A small wiper clears rain from a camera's window. This part joins the motor's shaft to the wiper arm.
- Shaft: 3 across, 2.5 over its flat, ending 5.96 above the glass.
- Arm: a spring strip, 5 wide and 0.3 thick, which lies on the part's top and runs outward. It has two 1.8 holes, 5.5 and 10.5 from the shaft's axis.
- The blade's middle runs at 37.5 radius.
- Keep at least 1 above the glass.
- Motor torque: 0.045 N m, or 0.15 if the blade freezes fast. The sweep is 88 degrees, to and fro.
- The arm must come off for a new blade, and the hub for a new window.

Rain, frost and sun; 100 a year.

If the blade sticks, 0.15 N m pulls at 37.5 mm with 4 N. On two arm screws 5 mm apart that makes about 22 N on the inner and 26 N on the outer, so M1.6 threads cut straight into aluminium will do.

I cut the hub from 4.76 mm 5052 plate. Placed 1.5 mm above the glass, it grips 4.46 mm of the shaft. The same thickness leaves over 1 mm of metal above and below an M2.5 set screw, which comes in from the side and bears on the shaft's flat. It takes up the play of the 3.1 mm bore and lets the hub come off.

Round the shaft the outline is a circle of 8.4 mm, so that the set screw has 2.6 mm of thread. From there a tongue, 6 mm wide, runs out to 13.5 mm and backs the strip under both screws.

The part in OpenSCAD (millimetres):

```openscad
// Wiper hub. The origin lies on the shaft's axis, 6.04 under the glass's outer face; the arm runs out along +x.

$fn = 96;
eps = 0.01;

STOUT = 3.04;
PLATE = 4.76;
WINDOW_T = 3;
WIPER_LEAF = [5, 0.3];
WIPER_SHAFT = [3, 2.5, 12];  // across, over the flat, length
GLASS_Z = STOUT + WINDOW_T;  // the glass's outer face: the window lies on a 3.04 plate, whose back is z = 0
WIPER_Z = GLASS_Z + 1.5;  // the hub's underside
WIPER_HUB_R = 4.2;
WIPER_HUB_L = 13.5;
ARM_SCREWS = [5.5, 10.5];  // along x

module hub_profile() {
    arm_r = (WIPER_LEAF[0] + 1) / 2;

    difference() {
        union() {
            circle(WIPER_HUB_R);
            hull()
                for (x = [arm_r - 2, WIPER_HUB_L - arm_r])
                    translate([x, 0]) circle(arm_r);
        }
        circle(WIPER_SHAFT[0] / 2 + 0.05);
        for (x = ARM_SCREWS)
            translate([x, 0]) circle(1.6 / 2);
    }
}

module hub() {
    difference() {
        translate([0, 0, WIPER_Z])
            linear_extrude(PLATE) hub_profile();

        // set screw, from the front into the shaft's bore
        translate([0, 0, WIPER_Z + PLATE / 2])
            rotate([90, 0, 0])
                cylinder(h = WIPER_HUB_R + eps, r = 2.5 / 2);
    }
}

hub();
```
